On top of a robot's cable bracket, a swivel fitting sends the harness into a flexible conduit. This plate holds the fitting and closes the bracket's open head. Datum: the fitting's axis, at the bracket's top face.
- Bracket: four M3 threads on 48 mm (fore and aft) x 50 mm (across), centred on the axis. The cable channel is open below, 41 mm wide.
- Fitting: M40 x 1.5, its thread reaching 11 mm below its seat. Its body is 54 mm across at most and rests on top.
- Lock nut: 46 mm across flats, 5 mm high. No spanner reaches it once the plate is on.
- The conduit swings ±132° and pushes sideways a little.
- Room: 80 x 75 mm, 12 mm high.
- Quantity: 1,000 a year.

The lock nut decides this shape. A plain 9 mm plate with the nut beneath would need 14 mm of thread, and the fitting has 11. A thinner plate would spare thread, but the 46 mm nut doesn't go into the 41 mm channel. So I mill a pocket 5.5 mm deep into the underside. The web left above it is 3.5 mm, and web plus nut take 8.5 mm.

The pocket is 46.4 mm across, so it holds the nut's flats, and the fitting can be screwed tight from above. Its other side is 56 mm, to clear the nut's 53.1 mm corners. Corners of 12 mm radius suit a stout cutter and leave 2.2 mm of metal to the screw holes.

With a pocket, a 40.4 mm hole and four 3.4 mm holes, it is milled from 6061. The outline is 72.5 x 65 mm with 3 mm corners, a 1 mm chamfer on top and a 45° slope at the rear.

CAD program (CadQuery, mm):

```python
"""Head plate."""

import cadquery as cq

CLEAR = {3: 3.4, 4: 4.5, 5: 5.5, 8: 9}
HEAD_SEAT = 357.5
HEAD_TOP = 366.5
HEAD_PLATE_X, HEAD_PLATE_W, HEAD_PLATE_ROUND = (-45, 27.5), 65, 3
HEAD_PITCH, NUT_TRAP = (48, 50), (56, 46.4, 12, 5.5)  # the trap holds the fitting's lock nut
FITTING_1_X = -5
FITTING_THREAD = 40

HEAD_PLATE_T = HEAD_TOP - HEAD_SEAT

heel, toe = (x - FITTING_1_X for x in HEAD_PLATE_X)

plate = (
    cq.Workplane("XY")
    .center((heel + toe) / 2, 0)
    .rect(toe - heel, HEAD_PLATE_W)
    .extrude(HEAD_PLATE_T)
    .edges("|Z")
    .fillet(HEAD_PLATE_ROUND)
    .faces(">Z")
    .edges()
    .chamfer(1)
)

heel_bevel = (
    cq.Workplane("XZ")
    .polyline([(heel - 1, 0), (heel + HEAD_PLATE_T, HEAD_PLATE_T + 1), (heel - 1, HEAD_PLATE_T + 1)])
    .close()
    .extrude(HEAD_PLATE_W, both=True)
)
nut_trap = (
    cq.Workplane("XY")
    .rect(NUT_TRAP[0], NUT_TRAP[1])
    .extrude(NUT_TRAP[3])
    .edges("|Z")
    .fillet(NUT_TRAP[2])
)
fitting_bore = cq.Workplane("XY").circle((FITTING_THREAD + 0.4) / 2).extrude(HEAD_PLATE_T)
screw_holes = (
    cq.Workplane("XY")
    .rarray(HEAD_PITCH[0], HEAD_PITCH[1], 2, 2)
    .circle(CLEAR[3] / 2)
    .extrude(HEAD_PLATE_T)
)

result = plate.cut(heel_bevel).cut(nut_trap).cut(fitting_bore).cut(screw_holes)
```
